- Stops a rear foot from folding sideways when a loaded armoire is pushed across the floor.
- Datum: the foot board's inner face at its sole; x inward across the armoire, z up.
- The foot board is 68 mm high and 38 mm thick, and stands at right angles to this part.
- Overhead, at z 68, are a frame length from x 0 to 60 and then a rear rail, 70 mm wide, from x 60.5 on. The rail is the member to tie to.
- The floor is 4 mm below the sole. A levelling glide in the foot board carries the weight, so this part must stay clear of the floor.
- Load: 200 N sideways at the floor.
- Two an armoire, 800 a year; the same part must serve left and right.

The push makes 200 × 0.072 = 14.4 Nm at the top of the foot. A flat cherry board on edge takes it, 22 mm thick and as high as the foot.

Its top edge is 150 mm long, because it has to pass the 60 mm frame length before it reaches the rail. An 8 mm dowel at x 100 stands almost 40 mm inside the rail's end. At that lever the moment becomes about 144 N. Two more dowels, 16 and 48 mm up, join the end face to the foot board and stop the brace from twisting on it.

The holes are centred in the thickness and leave 7 mm of wood on both sides, so the brace can be turned round for either foot. The sole is only 90 mm long, and one slanted saw cut joins it to the top edge.

CAD program (OpenSCAD, mm):

```openscad
// Foot brace. Here y is up (the brief's z), and z runs through the thickness from its middle.

$fn = 96;

FOOT_H = 68;
DOWEL_HOLE = 8;
DOWEL_DEPTH = 17;
FOOT_JOINT_Y = [16, 48];
BRACE_L = 150;
BRACE_SOLE = 90;
BRACE_T = 22;
BRACE_DOWEL = 100;

eps = 0.01;

module brace() {
    linear_extrude(height = BRACE_T, center = true)
        polygon([[0, 0], [BRACE_SOLE, 0], [BRACE_L, FOOT_H], [0, FOOT_H]]);
}

// Runs up z from the face it opens, at z = 0.
module dowel_hole() {
    translate([0, 0, -eps])
        cylinder(d = DOWEL_HOLE, h = DOWEL_DEPTH + eps);
}

module top_dowel() {
    translate([BRACE_DOWEL, FOOT_H, 0])
        rotate([90, 0, 0])
            dowel_hole();
}

module joint_dowels() {
    for (y = FOOT_JOINT_Y)
        translate([0, y, 0])
            rotate([0, 90, 0])
                dowel_hole();
}

difference() {
    brace();
    top_dowel();
    joint_dowels();
}
```
